Along each side of a rover's box runs a rail to which two leg drives are screwed. Two rails a year, used indoors.

Datum: the rail's middle, x along the box, depth outward from its back face.
- Ends at x = ±132.5 mm. Panels above and below leave a gap 24.2 mm high. They end at x = ±124.4 mm, in a seam with the box's end caps.
- Hips at x = ±67.5 mm. A 17.5 mm shaft turns through the rail at each. Behind it, flush with the back face, lies a ball bearing with a 26 mm flange and a 17.9 mm inner ring. The rail keeps the bearing in against 19 N outward; the inner ring must turn freely.
- Drive housings have M3 inserts 24 mm either side of each hip.
- The shaft's 34 mm flange turns 4 mm from the back face; the legs pass at 5 mm.
- At x = 0 an M3 screw holds the rail and a 1 mm outer plate to an inner tray.
- A 3 mm lamp sits at x = 127 mm.

The rail is a strip of 3 mm ABS, 265 x 24 mm, laser-cut, with its countersinks drilled afterwards. Three millimetres leaves 1 mm to the turning shaft flange and 2 mm to the legs, which sweep over the screws, so every screw is countersunk. At the centre the countersink starts in the outer plate and runs on into the rail.

The hip holes are 19 mm. That clears the 17.9 mm inner ring but still covers the bearing's outer flange on both sides. It also makes the weakest section: only 2.5 mm of strip remains above and below. Taking the 19 N as one load midway between screws 48 mm apart, the moment is 228 N mm on 5 x 3² / 6 = 7.5 mm³, or 30 MPa. ABS yields at roughly 40. The estimate is severe, because the flange really presses nearer to the screws, but this is the place to watch.

The lamp has a 3.1 mm hole. Two engraved lines, 0.3 mm deep, cross the rail near its ends.

The part in CadQuery (millimetres):

```python
"""Side rail."""

import cadquery as cq

BOX_L = 265
HIP_X = 67.5
M3_CLEAR = 3.4
M3_SINK = 6.72
PLAY = 0.2  # between printed or laser-cut pieces
PANEL, BAND, CAP_DEPTH = 3, 24, 8
PANEL_L = BOX_L - 2 * CAP_DEPTH - PLAY
RAIL_HOLE, RAIL_SCREW_X = 19, 24  # at each hip: the hole, and the screws' distance from its middle
CENTRE_PLATE_T = 1
SEAM_W, SEAM_DEPTH = 0.45, 0.3
RAIL_LAMP_X = 127
RAIL_LAMP_HOLE = 3.1

RAIL_HOLES = [(hip + x, 0) for hip in (-HIP_X, HIP_X) for x in (-RAIL_SCREW_X, RAIL_SCREW_X)]

part = (
    cq.Workplane("XY")
    .box(BOX_L, BAND, PANEL, centered=(True, True, False))
    .faces(">Z")
    .workplane()
    .pushPoints(RAIL_HOLES)
    .cskHole(M3_CLEAR, M3_SINK, 90)
    .pushPoints([(-HIP_X, 0), (HIP_X, 0)])
    .hole(RAIL_HOLE)
    .faces(">Z")
    .workplane(offset=CENTRE_PLATE_T, origin=(0, 0, PANEL))
    .cskHole(M3_CLEAR, M3_SINK, 90)
    .faces(">Z")
    .workplane(origin=(0, 0, PANEL))
    .pushPoints([(RAIL_LAMP_X, 0)])
    .hole(RAIL_LAMP_HOLE)
)

# the end caps' seams run on across the band as engraved lines
part = (
    part.faces(">Z")
    .workplane(origin=(0, 0, PANEL))
    .pushPoints([(-PANEL_L / 2, 0), (PANEL_L / 2, 0)])
    .rect(SEAM_W, BAND)
    .cutBlind(-SEAM_DEPTH)
)

result = part
```
